Stopper for the filling hole of a flat water tank that hangs under a mopping robot.
- Hole: 9 mm, in a plastic wall 1.3 mm thick; the tank's floor lies 6.6 mm below the wall's outer face.
- Room above the wall: 3.5 mm, up to the robot's underside.
- The tank holds 0.11 litres in a layer about 5 mm deep, which seeps out slowly through wicks, so air must be able to follow.
- No water should run out at the hole while the filled tank is carried level.
- Opened and shut with wet fingers at every filling, without tools.
- Tap water, and traces of floor cleaner.
- Yearly need: 150,000.

A soft, water-proof stopper that is squeezed thousands of times suits silicone, pressed in a closed mould.

The stem is 9.6 mm across in a 9 mm hole, so it seals by 0.6 mm of squeeze. It is hollow from below, which lets it yield to a thumb. Its straight part is 2.6 mm long, twice the wall, and the end tapers to 8 mm to find the hole. At 3.6 mm of depth it stays 3 mm off the tank's floor.

The head is 1.5 mm thick, under half of the room above. It is 14 mm across and runs out on one side into a tab, 13 mm from the axis, for wet fingers.

A 1 mm hole through the top lets air in. The surface tension of clean water holds about 4 x 0.072 / 0.001 = 290 Pa there, or 29 mm of water. Floor cleaner can lower it to some 0.03 N/m, which leaves 4 x 0.03 / 0.001 = 120 Pa, or 12 mm, against a layer of 5 mm. Held on edge, a full tank can drip.

The model, in build123d:

```python
"""Tank plug, about the axis of its hole. Heights count from the floor that the robot stands on; the outer face of the tank's wall lies at z = 10.8."""

import math
from build123d import *

DRAFT = 0.6
TANK_Z = (3, 10.8)


def polar(r, degrees, x=0, y=0):
    return x + r * math.cos(math.radians(degrees)), y + r * math.sin(math.radians(degrees))


def heading(a, b):
    return math.degrees(math.atan2(b[1] - a[1], b[0] - a[0]))


def disc(d, x=0, y=0):
    return Face(Wire.make_circle(d / 2, Plane(origin=(x, y, 0))))


def chain(points):
    """Edges through (x, y) corners; (x, y, r) rounds a corner, and [x, y] is the middle of an arc."""
    run = []
    for k, p in enumerate(points):
        if len(p) == 3 and p[2]:
            here = Vector(*p[:2])
            a, b = ((Vector(*points[(k + way) % len(points)][:2]) - here).normalized() for way in (-1, 1))
            half = math.radians(a.get_angle(b)) / 2
            cut, middle = p[2] / math.tan(half), (a + b).normalized() * (p[2] / math.sin(half) - p[2])
            run += [(here + a * cut, False), (here + middle, True), (here + b * cut, False)]
        else:
            run.append((Vector(*p[:2]), isinstance(p, list)))
    edges = []
    for k, (p, is_middle) in enumerate(run):
        q, arc = run[(k + 1) % len(run)]
        if arc:
            edges.append(Edge.make_three_point_arc(p, q, run[(k + 2) % len(run)][0]))
        elif not is_middle and (q - p).length > 1e-6:
            edges.append(Edge.make_line(p, q))
    return edges


def outline(*points):
    return Face(Wire(chain(points)))


def belt(*circles):
    """The outline drawn taut round (x, y, r) circles, which are listed anticlockwise."""
    normals = [heading(a, b) - math.degrees(math.acos((a[2] - b[2]) / math.dist(a[:2], b[:2]))) for a, b in zip(circles, circles[1:] + circles[:1])]
    points = []
    for (x, y, r), start, end in zip(circles, normals[-1:] + normals, normals):
        points += [polar(r, start, x, y), list(polar(r, start + (end - start) % 360 / 2, x, y)), polar(r, end, x, y)]
    return outline(*points)


def discs(d, places):
    return [disc(d, *p[:2]) for p in places]


def faces_of(sketch):
    return [face for item in (sketch if isinstance(sketch, list) else [sketch]) for face in item.faces()]


def prisms(sketch, z0, z1, draft=DRAFT, on=Plane.XY):
    """The sketch, true at z0, drawn to z1 and narrowing by the draft."""
    out = []
    for face in faces_of(sketch):
        way = Vector(0, 0, z1 - z0)
        solid = Solid.extrude(face.translate((0, 0, z0)), way)
        if draft:
            walls = [f for f in solid.faces() if abs(f.normal_at().Z) < 0.5]
            solid = solid.draft(walls, Plane(origin=(0, 0, z0), z_dir=way), draft)
        out.append(solid.moved(on.location))
    return out


def pad(sketch, z0, z1, draft=DRAFT, on=Plane.XY):
    add(prisms(sketch, z0, z1, draft, on))


def pocket(sketch, z0, z1, draft=DRAFT, on=Plane.XY):
    add(prisms(sketch, z0, z1, draft, on), mode=Mode.SUBTRACT)


def holes(d, places, z0, z1, on=Plane.XY):
    pocket(discs(d, places), z0, z1, 0, on)


def ring(profile, start=0, sweep=360):
    """A (radius, z) profile turned about z."""
    return Solid.revolve(outline(*profile).moved(Plane.XZ.location), sweep, Axis.Z).rotate(Axis.Z, start)


def turned(profile, places=((0, 0),), mode=Mode.ADD, start=0, sweep=360):
    solid = ring(profile, start, sweep)
    add([solid.translate((x, y, 0)) for x, y in places], mode=mode)


FILLER_D = 9

top = TANK_Z[1]
with BuildPart() as plug:
    pad(belt((0, 0, FILLER_D / 2 + 2.5), (10, 0, 3)), top, top + 1.5, 0)
    turned([(0, top), (FILLER_D / 2 + 0.3, top), (FILLER_D / 2 + 0.3, top - 2.6), (FILLER_D / 2 - 0.5, top - 3.6), (2.5, top - 3.6), (2.4, top - 0.3), (0, top - 0.3)])
    holes(1, [(0, 0)], top - 1, top + 2)  # lets air in as the water goes

result = plug.part
```
